Three camera leads, 5, 6 and 7 mm thick, climb from the floor over the edge of a robot's turning lid and on to its column. As the robot turns they drag across that edge. Design something that lifts them off it.

The lid is 8 mm aluminium plate with its rim at 258 mm from the turning axis. The column's foot rises from the lid at 205 mm. The leads cross within about 25 mm either side of one radius. Nothing must overhang the rim, and nothing limits the height within reason. The load is only the leads' weight and rubbing, indoors. The lid can be drilled or tapped, but nothing may stick out beneath it. Sixty a year.

The leads need a raised, blunt saddle just inside the rim. I mill a block of 6061, 48 mm along the radius, 60 mm across and 17 mm high. Centred at 232 mm, it spans 208 to 256 mm, so it clears the column's foot by 3 mm and stays inside the rim.

Its upright corners are rounded to 6 mm, and the top edge has a 2 mm chamfer all round, so a sliding lead meets no sharp corner round the outside. Two M5 screws, 36 mm apart, hold it. Their heads sit in 8 mm deep counterbores, 3 mm below the top, out of the leads' way. The counterbores' mouths are not: they lie 13 to 23 mm from the middle, where the leads slide, and plain bores would meet them with sharp edges. So each mouth has a 1 mm chamfer, which widens it to 12 mm. With 9 mm of block left under each head, a 16 mm screw takes 7 mm of thread in the 8 mm lid and doesn't come out below.

The part in CadQuery (millimetres):

```python
"""Loom guard. The origin is on the lid's top, under the block's middle, 232 mm from the turning axis; x runs outward along the radius."""

import cadquery as cq

CLEAR = {3: 3.4, 4: 4.5, 5: 5.5, 6: 6.6, 6.35: 7, 8: 9, 10: 11, 12: 13.5, 20: 22}
LOOM_GUARD = (48, 60, 17)
LOOM_GUARD_CORNER = 6
LOOM_GUARD_EDGE = 2
LOOM_GUARD_SCREWS = 36
LOOM_GUARD_SINK = 8
LOOM_GUARD_MOUTH = 1  # chamfer on the counterbores' mouths, for the leads slide over them


def both(size):
    return -size / 2, size / 2


LOOM_GUARD_PLACES = [(0, y) for y in both(LOOM_GUARD_SCREWS)]

guard = (
    cq.Workplane("XY")
    .box(*LOOM_GUARD, centered=(True, True, False))
    .edges("|Z")
    .fillet(LOOM_GUARD_CORNER)
    .faces(">Z")
    .edges()
    .chamfer(LOOM_GUARD_EDGE)
    .faces(">Z")
    .workplane(origin=(0, 0, LOOM_GUARD[2]))
    .pushPoints(LOOM_GUARD_PLACES)
    .cboreHole(CLEAR[5], 10, LOOM_GUARD_SINK)
    .faces(">Z")
    .edges(cq.selectors.RadiusNthSelector(-1))
    .chamfer(LOOM_GUARD_MOUTH)
)

result = guard
```
